- Sits behind an eye opening in a robot's face; it holds a dark lens in front and a lit display board behind.
- Datum: the centre of the face's ball. z points out through the eye, x lies along the eye's width.
- Face: a nylon ball of 121 mm outer radius, 3 mm thick, with an oval opening of 70.3 × 40.3 mm.
- Lens: oval, 2 mm thick, bent to 177 mm outer radius across its width. Its crest is at z = 119.3.
- Board: its front face is at z = 101, with holes at (±28, ±22) for 2.9 mm tapping screws from behind.
- Displays on the board: 64 × 32 mm, reaching z = 109.
- It enters through a 120 × 76 mm opening in the back of the face.
- Load: only the board's own weight and jolts.
- 200 a year.

The frame has to match a ball on one side and a bent lens on the other. PA12 powder printing gives both surfaces at no extra cost, and the black material needs no paint behind a dark lens.

A flange of 78 × 54 mm is glued inside the face. It is only 1.85 mm thick, because the displays' corners come within about 1.3 mm of it. It passes the rear opening with room to turn.

A rim 2 mm wide stands up into the oval opening. It centres the frame with 0.15 mm for glue, and its top follows the lens's rear face, so the lens settles at the right depth without a jig. The view inside the rim is 66 × 36 mm.

Four 7 mm posts reach back to z = 101 for the board. Their pilot holes are 2.3 mm wide and 9 mm deep, and stop short of the face.

The part in FreeCAD (millimetres):

```python
"""Eye frame."""

import math
import FreeCAD as App
import Part
from FreeCAD import Vector

SIDES = (1, -1)  # left, right
GLUE = 0.15  # bond line


def grid(x, y):
    return [(i * x, j * y) for i in SIDES for j in SIDES]


WALL = 3
PILOT = 2.3
FACE_R = 121
EYE = (35, 20)
LENS_T = 2
LENS_BEND = 177
LENS_CREST = math.sqrt(FACE_R**2 - EYE[1] ** 2)
EYE_BOARD = (72, 54)
EYE_BOARD_AT = 101
EYE_HOLES = grid(28, 22)


def eye_prism(grow=0.0):
    outline = Part.Ellipse(Vector(0, 0, EYE_BOARD_AT), EYE[0] + grow, EYE[1] + grow)
    return Part.Face(Part.Wire(outline.toShape())).extrude(Vector(0, 0, 30))


def ball(radius):
    # poles along Y, clear of the eye
    return Part.makeSphere(radius).rotated(Vector(0, 0, 0), Vector(1, 0, 0), 90)


# Glued behind the eye: a rim that fits its opening and carries the lens, and four posts for the board
lens_back = Part.makeCylinder(LENS_BEND - LENS_T - GLUE, FACE_R, Vector(0, 0, -FACE_R / 2))
lens_back.rotate(Vector(0, 0, 0), Vector(1, 0, 0), 90)
lens_back.translate(Vector(0, 0, LENS_CREST - LENS_BEND))
rim = eye_prism().cut(ball(FACE_R - WALL - LENS_T / 2)).common(lens_back)

width = 2 * EYE[0] + 8
frame = Part.makeBox(width, EYE_BOARD[1], 30, Vector(-width / 2, -EYE_BOARD[1] / 2, EYE_BOARD_AT))
frame = frame.makeFillet(10, [e for e in frame.Edges if e.BoundBox.ZLength > 29])
frame = frame.cut(ball(FACE_R - WALL - LENS_T))
posts = [Part.makeCylinder(3.5, 30, Vector(x, y, EYE_BOARD_AT)) for x, y in EYE_HOLES]
pilots = [Part.makeCylinder(PILOT / 2, 9, Vector(x, y, EYE_BOARD_AT)) for x, y in EYE_HOLES]
frame = frame.multiFuse(posts).removeSplitter()
frame = frame.cut(Part.makeCompound(pilots))
frame = frame.common(ball(FACE_R - WALL - GLUE))
frame = frame.fuse(rim).removeSplitter()
frame = frame.cut(eye_prism(-2))

result = frame.removeSplitter()
Part.show(result)
```
